The three pins of a C14 plug must stand firm although the plug's outer body is soft. This piece holds them. Depths run back from its front face, which is part of the plug's recess floor.

- Live and neutral pins at (±7, −2), earth at (0, 2). Blades 2 mm in x and 4 in y; round shoulders 5 mm across, 1.3 to 2.2 deep; barrels 2.9 mm across, ending 9.5 deep.
- 250 V, 10 A through the live and neutral pins.
- 40 N pushed on one pin's tip.
- Crimping tools must reach all three barrels along y.
- Cores, 2.3 mm thick, run from the barrels to the cord's sheath, 25 deep. The earth core bows towards +y. Cores must not cross.
- The soft body moulded round it has a 24.25 x 16.3 mm recess in front and a grip 15 mm thick, tapering from 26 to 25 mm wide, behind. It has to lock the carrier in, and needs stiffening in the grip.
- 100,000 a year, indoors.

PA6 is tough and insulates well, and moulding it round the pins fixes them without any fastening. It must be a flame-retardant grade, UL 94 V-0, because a bad crimp or a loose contact can overheat a live pin, and plain PA6 would feed the fire. The plate is 3.3 mm thick, so 1.1 mm lies behind each shoulder. Under 40 N that ring shears at 40 / (π × 5 × 1.1) = 2.3 MPa.

The front 1.2 mm is only 19.5 x 11 mm; behind it a flange spreads to 23 x 13. The soft body closes over this step and keeps the carrier from being pulled forward. Two cut corners follow the recess.

Two fins, 1.5 mm thick at x = ±3.5, part the barrels but leave both sides open along y for the tools. Narrow prongs carry on from them to 20 mm behind the plate, beside the bowed earth core, and keep the other two away from it.

At x = ±10.6 two cheeks run back 22.5 mm. They stiffen the grip and take up bulk that would otherwise be thick soft plastic.

CAD program (OpenSCAD, mm):

```openscad
// Pin carrier. It is moulded round the pins' shoulders. The crimping tools come in along y, between its fins.

$fn = 96;
eps = 0.01;

draft = 0.6;
slope = tan(draft);
thin_wall = 1.2;

pin_w = 4;
pin_t = 2;
pin_pitch = 14;
earth_offset = 4;
pin_places = [
    [-pin_pitch / 2, -earth_offset / 2],
    [pin_pitch / 2, -earth_offset / 2],
    [0, earth_offset / 2]
];

bridge_w = 19.5;
bridge_h = 11;
bridge_t = 3.3;
flange_w = 23;
flange_h = 13;
fin_t = 1.5;
fin_l = 9;

cheek_x = 10.6;
cheek_h = 8.2;
cheek_l = 22.5;
prong_h = 3.6;
prong_l = 20;

shoulder_d = 5;
shoulder_z = -1.3;
shoulder_l = 0.9;
barrel_d = 2.9;


module level(z) {
    translate([0, 0, z]) children();
}


function symmetric(half) = concat(
    [for (i = [len(half) - 1 : -1 : 0]) [-half[i][0], half[i][1]]],
    half
);


// A drafted fin that runs down from the carrier's back.
module fin(height, length, x, y = 0) {
    root = [fin_t + 2 * slope * eps, height + 2 * slope * eps];
    tip = [fin_t - 2 * slope * length, height - 2 * slope * length];
    level(-bridge_t + eps)
        translate([x, y])
            mirror([0, 0, 1])
                linear_extrude(height = length + eps, scale = [tip[0] / root[0], tip[1] / root[1]])
                    square(root, center = true);
}


// The blades, shoulders and barrels, as far as the carrier holds them.
module placed_pins() {
    for (place = pin_places)
        translate(place) {
            level(shoulder_z - eps)
                linear_extrude(height = -shoulder_z + 2 * eps)
                    square([pin_t, pin_w], center = true);
            level(shoulder_z - shoulder_l)
                cylinder(d = shoulder_d, h = shoulder_l);
            level(shoulder_z - shoulder_l - bridge_t)
                cylinder(d = barrel_d, h = bridge_t + eps);
        }
}


// z = 0 is the recess's floor. The PVC closes in front of its flange and round its fins.
module pin_carrier_outside() {
    fin_h = bridge_h - 1;
    level(-thin_wall - eps)
        linear_extrude(height = thin_wall + eps)
            keyed(bridge_w, bridge_h, 3, 2);
    level(-bridge_t)
        linear_extrude(height = bridge_t - thin_wall)
            keyed(flange_w, flange_h, 2, 2);
    for (x = [pin_pitch / 4, -pin_pitch / 4]) { // partitions between the barrels, which run on beside the earth core
        fin(fin_h, fin_l, x);
        fin(prong_h, prong_l, x, (fin_h - prong_h) / 2);
    }
    for (x = [cheek_x, -cheek_x]) // cheeks that stiffen the grip and keep its PVC thin
        fin(cheek_h, cheek_l, x);
}


module rounded(r) {
    offset(r = r) offset(delta = -r) children();
}


// The C14 outline, with two cut corners on the earth's side.
module keyed(width, height, key, radius) {
    x = width / 2;
    y = height / 2;
    outline = symmetric([[x - key, y], [x - slope * (y - key), y - key], [x, 0], [x - slope * y, -y]]);
    hull() {
        intersection() {
            rounded(radius) polygon(outline);
            translate([-width, -height]) square([2 * width, height]);
        }
        intersection() {
            rounded(radius * 0.6) polygon(outline);
            translate([-width, 0]) square([2 * width, height]);
        }
    }
}


difference() {
    pin_carrier_outside();
    placed_pins();
}
```
